- Holds a relay's indicator LED under the clear roof and guides its bare legs down beside the magnet.
- Datum: outer face of the yoke's leg ("out" is toward the roof), and the middle of a steel lug on it.
- Lug: 1.4 mm thick, 2.4 mm wide, 1.5 to 4.2 mm out. A spring hook sits inward of that; its 2.6 mm coils begin 1.8 mm above the lug's middle.
- Yoke leg: 14 mm wide. From 1.4 mm below the lug's middle it bends inward, with an outer radius of 2.1 mm. The cover's wall is 9.2 mm from the middle.
- Cover ribs: 3.15 mm out, 2.2 mm either side of the middle.
- LED: 1.8 mm dome, flange 2.4 x 3.3 x 1.6 mm. Legs 0.5 mm square, 0.35 and 2.89 mm above the lug's middle, running inward 8.3 mm to one side of it.
- A sleeved 250 V lead, 1.4 mm across, passes above the legs; keep it 2 mm away.
- Fitted by hand from the roof side. 500,000 a year.

The holder touches live legs, so it is moulded in PBT-GF30 V0. Pocket, slot and leg grooves all open along one pull, and the mould needs no slide.

A plate 1.2 mm thick is pushed over the lug. Its slot, 1.6 x 2.8 mm, clears the steel by 0.2 mm at each edge. Two V-shaped ribs there are crushed by 0.04 mm, so variation in the lug flattens a rib tip and does not strain the thin web. Ramps 0.6 mm long start them on. A shelf and a bevelled foot bear on the yoke, and the plate ends 0.15 mm under the cover's ribs, which stop it coming off.

The LED lies in a pocket open to the roof, 0.04 mm tight on its flange. Its legs run in 0.6 mm grooves down a wing beside the yoke's leg, 0.2 mm clear of the iron. A finger 1 mm wide extends the wing's upper edge. The load lead rests on it, about 2.5 mm from the upper leg.

The model, in OpenSCAD:

```openscad
/*
Lamp holder.

x runs out toward the roof, y up and z across the yoke's leg. The leg's outer face is at x = 27.9,
and the lug's middle at y = -8.3, z = 0.
*/

$fn = 96;

PIN_T = 0.5;
NC_Y = 9.35;
NO_Y = NC_Y - 4.1;
COMMON_Y = NO_Y - 6.35;
COIL_Y = COMMON_Y - 6.35;
CRUSH = 0.04;
RIB = 1.0;
YOKE_T = 1.4;
YOKE_R = 0.7;
YOKE_BED_Y = -10.4;
HINGE_X = 27.9;
LEG_W = 14.0;
BEND_Y = YOKE_BED_Y + YOKE_R;
LUG_Y = BEND_Y + YOKE_R + YOKE_T / 2;
LUG_W = 2.4;
HOLE_PLAY = 0.1;  // the lamp's dome in its pocket, and its legs in their grooves
HOLDER_X = [29.7, 30.9];
HOLDER_Y = [-11.4, -6.8];
HOLDER_NEAR = 3.6;
HOLDER_FOOT_T = 0.9;
FOOT_BEVEL = 30;
WING_X = 24.5;
WING_Y = [-8.9, -2.6];
SHELF_Z = [-8.9, -2.2];
WING_PLAY = 0.2;
FINGER_X = 19.0;
LUG_PLAY = 0.2;
RAMP_L = 0.6;
RAMP_ANGLE = 10;
LED_BODY = [2.4, 3.3, 1.6];
LED_D = 1.8;
LEG_T = 0.5;
LEG_PITCH = 2.54;
LOW_LEG_Y = COIL_Y - (PIN_T + LEG_T) / 2;
HIGH_LEG_Y = LOW_LEG_Y + LEG_PITCH;
LED_X = 29.9;
LED_Y = LOW_LEG_Y + LEG_PITCH / 2;
LED_Z = -5.3;
LEGS_Z = -8.3;

wing = [SHELF_Z[0], -LEG_W / 2 - WING_PLAY];
bend = YOKE_R + YOKE_T;
thick = LED_BODY[0];
wide = LED_BODY[1];
high = LED_BODY[2];
plate = HOLDER_X[1] - HOLDER_X[0];
rib_z = LUG_W / 2 + LUG_PLAY;
lamp_x = [LED_X - thick / 2, HOLDER_X[1]];
eps = 0.01;

function about(middle, width) = [middle - width / 2, middle + width / 2];

// A box between two values on each axis.
module block(x, y, z) {
    translate([x[0], y[0], z[0]])
        cube([x[1] - x[0], y[1] - y[0], z[1] - z[0]]);
}

// foot, bevelled to bear on the yoke's outer bend
module foot() {
    difference() {
        block([HINGE_X - YOKE_R, HOLDER_X[0]],
              [HOLDER_Y[0], HOLDER_Y[0] + HOLDER_FOOT_T],
              [SHELF_Z[1], HOLDER_NEAR]);
        translate([HINGE_X - bend, BEND_Y, 0])
            rotate([0, 0, -FOOT_BEVEL])
                cube([2 * bend, 2 * bend, 4 * HOLDER_NEAR], center = true);
    }
}

module slot() {
    translate([HOLDER_X[0] - eps, LUG_Y - LUG_PLAY / 2, 0])
        rotate([0, 90, 0])
            linear_extrude(height = plate + 2 * eps)
                offset(r = LUG_PLAY)
                    offset(delta = -LUG_PLAY)
                        square([LUG_W + 2 * LUG_PLAY, YOKE_T + LUG_PLAY], center = true);
}

// V-shaped crush ribs, and their ramps
module ribs() {
    r = LUG_PLAY + CRUSH;
    for (z = [-rib_z, rib_z])
        translate([HOLDER_X[0] + RAMP_L, LUG_Y, z])
            rotate([0, 90, 0]) {
                cylinder(r = r, h = plate - RAMP_L, $fn = 4);
                mirror([0, 0, 1])
                    cylinder(r1 = r, r2 = r - RAMP_L * tan(RAMP_ANGLE) / cos(45),
                             h = RAMP_L, $fn = 4);
            }
}

// A bar from the shelf to x = end, with half a degree of draft.
module drafted_bar(y, end) {
    size = [wing[1] - wing[0], y[1] - y[0]];
    length = HINGE_X - end;
    inset = length * tan(0.5);
    translate([HINGE_X, (y[0] + y[1]) / 2, (wing[0] + wing[1]) / 2])
        rotate([0, -90, 0])
            linear_extrude(height = length,
                           scale = [1 - 2 * inset / size[0], 1 - 2 * inset / size[1]])
                square(size, center = true);
}

// the lamp's body, its dome and its legs
module lamp_pocket() {
    open_x = [lamp_x[0], lamp_x[1] + eps];
    block(open_x, about(LED_Y, wide - CRUSH), [SHELF_Z[0] - eps, LED_Z + high]);
    difference() {
        block(open_x, about(LED_Y, LED_D + HOLE_PLAY), [SHELF_Z[0] - eps, SHELF_Z[1] + eps]);
        // the plate stays whole beyond the shelf
        block([HOLDER_X[0], HOLDER_X[1] + 2 * eps], HOLDER_Y, [SHELF_Z[1], HOLDER_NEAR]);
    }
    for (y = [LOW_LEG_Y, HIGH_LEG_Y])  // grooves for the legs
        block([WING_X - eps, LED_X], about(y, LEG_T + HOLE_PLAY),
              [SHELF_Z[0] - eps, LEGS_Z + LEG_T / 2]);
}

module holder() {
    difference() {
        union() {
            foot();
            difference() {
                block(HOLDER_X, HOLDER_Y, [SHELF_Z[1] - RIB, HOLDER_NEAR]);  // plate, pushed onto the lug
                slot();
            }
            ribs();
            block([HINGE_X, HOLDER_X[0]], [HOLDER_Y[0], WING_Y[1]], SHELF_Z);  // shelf on the yoke's leg
            block(HOLDER_X, about(LED_Y, wide + 2 * RIB), SHELF_Z);  // walls round the lamp
            // wing beside the yoke, and its finger
            drafted_bar(WING_Y, WING_X);
            drafted_bar([WING_Y[1] - RIB, WING_Y[1]], FINGER_X);
        }
        lamp_pocket();
    }
}

holder();
```
